This part closes the underside of a small robot's body and carries its two ball castors. Positions are x from the centre line and y rearward from a common datum.

The body is 95 wide and runs from y = -42 to 89. It meets this part on two flanges, 86 wide and 15.5 deep, one at each end. They have M3 threads at (±33, -32) and (±33, 79).

A castor hangs below each end on two 2.2 mm tapping screws, at (±8.5, -34.5) and (±8.5, 81.5). They are put in from above, and the flanges have 5 mm holes round their 4.2 mm heads. Either castor may push up with 8 N. The wheels' inner faces are at x = ±51.5. Indoor use; 3,000 a year.

A flat plate is enough, because each castor sits under a flange and its 8 N presses the plate against that flange. The screws only hold the plate up. I laser-cut it from 1.5 mm 5052-H32, then deburr and anodise it.

It measures 96 x 132 mm, 0.5 mm more than the body on every side, so a small folding error leaves no body edge standing out. The wheels are still 3.5 mm away. The corners are rounded to 2 mm.

The M3 holes are 3.4 mm, which lets the plate find its place on folded flanges. The castor holes are 2.4 mm, a close fit on the 2.2 mm screws, because they set where the balls run. The 4.2 mm heads bear on the plate round them.

The part in CadQuery (millimetres):

```python
"""Bottom plate."""

import cadquery as cq

T = 1.5  # sheet thickness
CLEAR_M3 = 3.4
BOX_W = 95
BOX_L = 131
BOX_FRONT = -42
BOX_REAR = BOX_FRONT + BOX_L
BOX_MID = BOX_FRONT + BOX_L / 2
PLATE_PROUD, PLATE_R = 0.5, 2
PLATE_SCREW_X, PLATE_SCREW_IN = 33, 10
PLATE_SCREWS = [(x, y) for y in (BOX_FRONT + PLATE_SCREW_IN, BOX_REAR - PLATE_SCREW_IN) for x in (-PLATE_SCREW_X, PLATE_SCREW_X)]
CASTOR_PITCH = 17
CASTOR_IN = 7.5
CASTOR_Y = (BOX_FRONT + CASTOR_IN, BOX_REAR - CASTOR_IN)
CASTOR_SCREWS = [(x, y) for y in CASTOR_Y for x in (-CASTOR_PITCH / 2, CASTOR_PITCH / 2)]
CLEAR_TAPPING = 2.4

plate = (
    cq.Workplane("XY")
    .center(0, BOX_MID)
    .rect(BOX_W + 2 * PLATE_PROUD, BOX_L + 2 * PLATE_PROUD)
    .extrude(T)
    .edges("|Z")
    .fillet(PLATE_R)
)
plate = plate.cut(cq.Workplane("XY").pushPoints(PLATE_SCREWS).circle(CLEAR_M3 / 2).extrude(T))
plate = plate.cut(cq.Workplane("XY").pushPoints(CASTOR_SCREWS).circle(CLEAR_TAPPING / 2).extrude(T))

result = plate
```
